Twelve times a year, the top of a rover's steering housing needs a removable dust cover. The housing ends in a flat ring of 96 mm outside and 80 mm inside, with four M3 threads, 12 mm deep, on an 88 mm circle at 45° to its branch. Two cables twist by ±100° inside, and their slack needs a free space of 70 mm diameter and 38 mm height above the ring; stones may hit the cover, but nothing rests on it.

The cover has to be hollow, light and tall, with screws that stay outside the cables' space. Sintered PA12 does this without a mould, and its open underside lets the powder out.

It is a can of 96 mm, flush with the housing, and 46 mm high. The side wall is 2.5 mm and the end 3.5 mm, which leaves 42.5 mm of height. Twelve scallops run down the outside to 22 mm above the ring. Four of them take the screws, and the others carry the pattern round; the folds also stiffen the thin wall.

Inside, each scallop is backed by a rounded pillar. These reach in to a 77 mm circle, so the 70 mm space stays free. Under a scallop the pillar is solid for 22 mm, and an M3 × 30 screw through it has 8 mm left for the thread. The end's rim is rounded by 2 mm.

The model, in CadQuery:

```python
"""Steering cover."""

import cadquery as cq

CLEAR = {3: 3.4, 4: 4.5, 5: 5.5, 6: 6.6, 8: 9, 10: 11}  # clearance holes
COVER_D = 96
STEER_COVER_L = 46
COVER_PCD = 88
COVER_SEAT = 22

d = COVER_D
length = STEER_COVER_L
pcd = COVER_PCD
scallops = 12

wall = 2.5
depth = length - wall - 1

pillars = (
    cq.Workplane("XY")
    .polarArray(pcd / 2 + 3, 45, 360, scallops)
    .slot2D(6 + 11, 11)
    .extrude(depth)
)
cavity = cq.Workplane("XY").circle(d / 2 - wall).extrude(depth).cut(pillars)

pockets = (
    cq.Workplane("XY", origin=(0, 0, COVER_SEAT))
    .polarArray(pcd / 2 + 3, 45, 360, scallops)
    .slot2D(6 + 6.6, 6.6)
    .extrude(length)
)

screw_holes = (
    cq.Workplane("XY")
    .polarArray(pcd / 2, 45, 360, 4)
    .circle(CLEAR[3] / 2)
    .extrude(COVER_SEAT + 0.2)
)

cover = (
    cq.Workplane("XY")
    .circle(d / 2)
    .extrude(length)
    .faces(">Z")
    .edges()
    .fillet(2)
    .cut(cavity)
    .cut(pockets)
    .cut(screw_holes)
)

result = cover
```
